In a sealed hydraulic damper, a 6 mm rod enters by up to 21.6 mm and pushes its own volume of oil into a reservoir that has no free surface. Something in the reservoir must yield by that volume and recover, stroke after stroke.

- The reservoir is a ring-shaped room, 20 mm inside diameter, 26 mm outside diameter and 18 mm high.
- Valve ports open into it from one side, all within an arc just under 140°. They must stay free.
- It is filled with mineral hydraulic oil at low pressure, from -10 to 50 °C.
- The part has to be in place on the inner wall before that wall is pushed into the cylinder.
- 300 a year.

The rod displaces about 28 mm² × 21.6 mm = 0.6 cm³. Closed-cell foam can give up that volume inside the oil without a piston, a seal or a gas valve. Nitrile foam is chosen because it stands mineral oil.

The piece is a plain strip, cut from 2.8 mm sheet and wrapped round the 20 mm inner wall. It is glued there with nitrile contact cement, which stands the oil too; loose, it would spring open and could turn until it covered a port. It covers 210°, which leaves 150° open for the ports, with about 1 mm to spare at each end. A wrap of 220° would be too tight: the ports would take up almost all of the gap, so a strip cut or glued 0.5 mm out would cover the edge of one. At 2.8 mm thick it sits 0.2 mm inside the outer wall, so it isn't scraped off during assembly. Its 17.5 mm height leaves 0.5 mm in the 18 mm room.

That makes 2.0 cm³ of foam. A full stroke squeezes it by about 30%, with more to spare for oil that swells as it warms.

The model, in CadQuery:

```python
"""Compensator. Closed-cell nitrile foam, wrapped round the inner wall (the liner's waist); it leaves 150 degrees open for the ports.

The model lies on its side: the room's axis runs along y at z = 12.8, and the strip's height is centred on y = 0.
"""

import cadquery as cq

LINER_WAIST = 20
RESERVOIR = (8, 26)
FOAM_T, FOAM_WRAP = 2.8, 210  # closed-cell foam in it makes room for the rod

pivot = LINER_WAIST / 2 + FOAM_T

result = (
    cq.Workplane("YZ")
    .moveTo(0, FOAM_T / 2)
    .rect(RESERVOIR[1] - RESERVOIR[0] - 0.5, FOAM_T)
    .revolve(FOAM_WRAP, (0, pivot, 0), (-1, pivot, 0))
)
```
